This part pulls the two jaws of a glassware clamp together when the user turns an M4 wing nut. Heights are from the outer face of the fixed jaw.

- Fixed jaw: 1.5 mm stainless sheet with a 4.2 mm square hole, corners rounded to 0.6 mm.
- Moving jaw: has a slot 4.5 mm wide for this part. The underside of the nut's washer is 20.1 mm high with the jaws shut and 31.4 mm with them open.
- Washer 0.8 mm thick, nut body 5.2 mm high; the nut must keep its full thread at any opening.
- A spring with a 4.8 mm bore slides over the part.
- The nut is turned with one hand, up to 0.3 N·m, which gives a pull of 375 N.
- It stays in the jaw when the nut is off.
- Wiped with ethanol; 40,000 a year.

With one hand on the wing nut, nothing else can hold the bolt, so the jaw has to. A 4.3 mm square neck is driven into the 4.2 mm hole: it can't turn, and the press fit keeps it there with the nut off. The neck is 1.5 mm long, as thick as the sheet, so the spring seats on flat metal.

The shank is M4 and 40 mm long. Fully open, washer and nut end at 31.4 + 0.8 + 5.2 = 37.4 mm, which leaves 2.6 mm over. The thread runs to within 3 mm of the head. At 375 N the stress is about 43 MPa on the thread's 8.8 mm².

The low domed head, 7.6 mm across and 2.2 mm high, spreads the pull round the hole and has no edge to catch a hand. Head and neck are cold headed from stainless 304 wire and the thread is rolled, so nothing needs plating.

The model, in build123d:

```python
"""Jaw bolt. Cup head, with the square neck and shank down from under it.

z = 0 is the outer face of the fixed jaw. The bolt is drawn head up, so the brief's heights run towards -z.
"""

from build123d import *

bolt_d = 4
bolt_len = 40
bolt_head_d = 7.6
bolt_head_h = 2.2
square = 4.3
square_h = 1.5
square_r = 0.6

with BuildPart() as p:
    with BuildSketch(Plane.XZ):
        with BuildLine():
            dome = TangentArc((0, bolt_head_h), (bolt_head_d / 2, 0.5), tangent=(1, 0))
            Polyline(dome @ 1, (bolt_head_d / 2, 0), (bolt_d / 2, 0), (bolt_d / 2, -bolt_len), (0, -bolt_len), dome @ 0)
        make_face()
    revolve(axis=Axis.Z)
    chamfer(p.edges().sort_by(Axis.Z)[0], 0.5)
    with BuildSketch():
        RectangleRounded(square, square, square_r)
    extrude(amount=-square_h)

result = p.part
```
